We need the top cap of a vapour jet stack. It turns rising oil vapour downwards into a ring jet, and must let none through towards the inlet above.

Heights are from the top of the riser it sits on. The riser is 16.9 mm outside and 14 mm inside, with seven 5 mm ports centred 4.7 mm down. The jet's throat should be 90 mm². An M3 tie rod comes up the middle and holds the stack together from here, with about 11 N.

A cold cover surrounds the part: 29.4 mm bore, reaching 15.5 mm below the datum. Its underside is at 7 mm, with an 11.5 mm pocket up to 12 mm. A spring in the pocket, 11 mm outside and 9 mm inside, presses down with 12.5 N and is 9 mm long when fitted. The stack may lift by 2 mm at most. Everything is in high vacuum at up to 280 °C, so no air may stay trapped. 1,500 a year.

A 20 mm bore round the riser gives the throat: π/4 × (20² − 16.9²) = 90 mm². It spans the ports, and below it the cap flares over 4 mm to its lip, 14 mm under the datum. The lip is 27 mm across, so the cold cover clears it by 1.2 mm. A 17 mm seat, 2 mm deep, centres the cap on the riser.

The top stays closed. The M3 thread is blind, 5.5 mm deep in a 7.5 mm drilling, with 2.5 mm of metal above. Air in the hole's end escapes down the thread into the riser.

The spring is 9 mm long under a pocket at 12 mm, so its seat is at 3 mm. An 8.4 mm knob centres it and ends at 10 mm, which leaves the 2 mm of lift.

I turn it from 6061, with throat and seat cut in one setting so that the ring gap stays even.

CAD program (build123d, mm):

```python
"""Jet cap, drawn upright from its lip at z = 0; the riser's top, from which the brief measures, is at z = 14."""

from build123d import *

M3 = 3
M3_CORE = 2.5
SEAT = 2
RISER_D = 17
CAP_D, CAP_DEEP, CAP_H, CAP_THROAT, CAP_CONE = 27, 14, 24, 1.5, 4
CAP_THREAD, CAP_DRILL, KNOB_D, KNOB_Z = 5.5, 7.5, 8.4, 17
UP = (Align.CENTER, Align.CENTER, Align.MIN)


def section(outside, inside=()):
    """Half section from two (radius, height) contours that both run upward."""
    with BuildSketch(Plane.XZ) as half:
        Polygon(*outside, *reversed(inside), align=None)
    return half.sketch


CAP_OUT = [(CAP_D / 2, 0), (CAP_D / 2, 5), (CAP_D / 2 - 2, KNOB_Z), (KNOB_D / 2, KNOB_Z), (KNOB_D / 2, CAP_H - 0.5), (KNOB_D / 2 - 0.5, CAP_H)]
CAP_IN = [(CAP_D / 2 - 0.6, 0), (RISER_D / 2 + CAP_THROAT, CAP_CONE), (RISER_D / 2 + CAP_THROAT, CAP_DEEP - SEAT),
          (RISER_D / 2, CAP_DEEP - SEAT), (RISER_D / 2, CAP_DEEP)]

with BuildPart() as cap:  # forms the first jet; closed toward the inlet, its hole vents down the thread into the riser
    revolve(section(CAP_OUT, CAP_IN + [(0, CAP_DEEP), (0, CAP_H)]), Axis.Z)
    Cylinder(M3_CORE / 2, CAP_DEEP + CAP_DRILL, align=UP, mode=Mode.SUBTRACT)
    Cylinder(M3 / 2, CAP_DEEP + CAP_THREAD, align=UP, mode=Mode.SUBTRACT)

result = cap.part
```
